- Outer pole of a pH probe's cable socket, and the metal core of its head.
- Datum: its lower end, which rests on a soft pad over a glass rim of 10 to 12 mm.
- Cable plug: sleeve enters a 7.4 mm socket by 4.5 mm; rim 10.5 mm wide, top at 14 mm.
- A 3 mm thick insulating disc is pressed into the socket first, its underside at 6 mm.
- A copper screen, 12.3 mm inside and 12.7 mm outside, reaches up to 4.5 mm and is soldered on.
- Plastic is moulded round it from 5.5 to 13 mm, only 11.3 mm across at the top; it must lock.
- A 0.3 mm wire, coming up 3.85 mm off the axis, ends upright 2.8 mm off it, up to 5.3 mm high. It is soldered from above.
- A second 0.3 mm wire, the lead of the centre pole, runs straight up the axis and must not touch the metal.
- 20 N pushes on the disc. 6,000 a year.

It conducts, takes solder and needs close bores, so it is turned from brass C360 and nickel-plated.

The lower skirt is 12.2 mm, which leaves 0.05 mm for solder under the screen over a 4.3 mm lap. A 12.7 mm flange, 1 mm thick, stops the screen. Between this flange and the 10.5 mm rim the waist is 9 mm, so the plastic is trapped both ways and still has 1.15 mm of wall at the top. The waist itself keeps 0.8 mm of metal round the socket.

The socket is 7.4 mm and 8 mm deep: 3 mm for the disc and 5 mm for the plug's sleeve, with a 0.4 mm lead-in. It steps to a 6 mm bore, and this ledge carries the 20 N. The bore puts the wall 0.05 mm from the upright wire. Below it a 45° cone opens to 10 mm and gives the wire room to step inward.

The part in OpenSCAD (millimetres):

```openscad
// Outer contact. Rim and socket for the cable plug. Its skirt carries the shield and seats on the shaft's end; its cone leads both wires up the bore. z = 0 lies 7 mm above its lower end.

$fn = 96;

SHAFT_D = 12;  // electrode 12 x 120, for holders of 12.2 to 12.6
SHAFT_L = 120;
TUBE_WALL = 1;
TUBE_TOP = 135;
CUSHION = 0.5;
HEAD_L = 22.5;
SPIGOT_L = 6;
RIM_D = 10.5;
RIM_L = 1;
RIM_EDGE = 0.5;
HEAD_ROOF = 1.5;
SHIELD_D = 12.7;
SHIELD_WALL = 0.2;
SOLDER_GAP = 0.05;
SLEEVE_D = 9;
FLANGE_L = 1;
SOCKET_D = 7.4;  // takes the S7 cable plug's outer contact
SOCKET_DEPTH = 8;
STEP_BORE = 6;
EDGE = 0.2;
LEAD_IN = 0.4;
TUBE_BORE = SHAFT_D - 2 * TUBE_WALL;
SHIELD_BORE = SHIELD_D - 2 * SHIELD_WALL;
SKIRT_D = SHIELD_BORE - 2 * SOLDER_GAP;
HEAD_Z = SHAFT_L + HEAD_L;
RIM_TOP = SPIGOT_L + RIM_L;
SHIELD_TOP = -HEAD_ROOF - FLANGE_L;
SEAT_Z = TUBE_TOP + CUSHION - HEAD_Z;
STEP_Z = RIM_TOP - SOCKET_DEPTH;
CONE_TOP = SEAT_Z + (TUBE_BORE - STEP_BORE) / 2;

skirt = SKIRT_D / 2;
socket = SOCKET_D / 2;

module half() {
    polygon(concat(
        [
            [TUBE_BORE / 2, SEAT_Z],
            [skirt - EDGE, SEAT_Z],
            [skirt, SEAT_Z + EDGE],
            [skirt, SHIELD_TOP],
            [SHIELD_D / 2, SHIELD_TOP],
            [SHIELD_D / 2, -HEAD_ROOF],
            [SLEEVE_D / 2, -HEAD_ROOF],
            [SLEEVE_D / 2, SPIGOT_L],
            [RIM_D / 2, SPIGOT_L]
        ],
        // rounded outer edge of the rim
        [for (i = [0 : 24])
            [RIM_D / 2 - RIM_EDGE + RIM_EDGE * cos(i * 90 / 24),
             RIM_TOP - RIM_EDGE + RIM_EDGE * sin(i * 90 / 24)]],
        [
            [socket + LEAD_IN, RIM_TOP],
            [socket, RIM_TOP - LEAD_IN],
            [socket, STEP_Z],
            [STEP_BORE / 2, STEP_Z],
            [STEP_BORE / 2, CONE_TOP]
        ]
    ));
}

module contact() {
    rotate_extrude() half();
}

contact();
```
